Two holes in the tiles need hiding where a bath mixer meets the wall. Design the cover; each mixer has two, so 60,000 a year.

Measure from the tile, on the axis of the mixer's union:
- The water pipe may lie 6 mm off this axis in any direction. Its tile hole is up to 40 mm across.
- A connector hexagon, reaching 21 mm from the axis, sits within 7 mm of the tile.
- A threaded ring, 32 mm across and 3.4 mm thick, carries the cover on the connector's G3/4 thread. It has a 29.9 mm pilot, 0.6 mm long, and its shoulder sits 17.4 mm from the tile.
- The union nut, 35 mm over its corners, ends 22.5 mm from the tile.

The cover must travel 4 mm either way to meet uneven tiling. It sees splashes, cleaners and the odd knock, and should match brushed steel.

A tile hole can reach 6 + 20 = 26 mm from the axis, so a 60 mm square hides it with 4 mm to spare.

It is 0.6 mm stainless 304, blanked, drawn and dished in one stroke, then trimmed and pierced. At 60,000 a year the die pays for itself. The outer edge radius of 2.5 mm is about four sheet thicknesses, so that the sheet draws without tearing; the corners have R8.

The middle of the face is flat, 36 mm across and 18 mm from the tile, which leaves 4.5 mm before it meets the nut. From there the face rises outward at 10 degrees, so the sides are deeper than the middle. A flat face at the height of the corners would use up most of that travel.

A 30 mm hole takes the ring's pilot for welding. The square looks right only every quarter turn, so up to 0.45 mm of gap to the tile can remain.

CAD program (CadQuery, mm):

```python
"""Wall cover."""

from math import radians, tan
import cadquery as cq

COVER_W, COVER_R, COVER_EDGE, COVER_T, COVER_HOLE = 60, 8, 2.5, 0.6, 30
COVER_H, DISH_D, DISH_ANGLE = 18, 36, 10  # the face is dished round the nut; the cover screws 4.5 mm either way


def cover_form(inset):
    """The solid that the cover's outside (inset 0) or inside encloses."""
    floor, rise = COVER_H - inset, COVER_W / 2 * tan(radians(DISH_ANGLE))
    dish = (
        cq.Workplane("XZ")
        .polyline([(0, floor), (DISH_D / 2, floor), ((DISH_D + COVER_W) / 2, floor + rise), (0, floor + rise)])
        .close()
        .revolve(360, (0, 0), (0, 1))
    )
    return (
        cq.Workplane("XY")
        .rect(COVER_W - 2 * inset, COVER_W - 2 * inset)
        .extrude(floor + rise)
        .edges("|Z")
        .fillet(COVER_R - inset)
        .cut(dish)
        .edges("not %LINE")
        .filter(lambda e: e.Center().z > floor + 0.1)
        .fillet(COVER_EDGE - inset)
    )


hole = cq.Workplane("XY").circle(COVER_HOLE / 2).extrude(COVER_H + 1)
cover = cover_form(0).cut(cover_form(COVER_T)).cut(hole)

result = cover
```
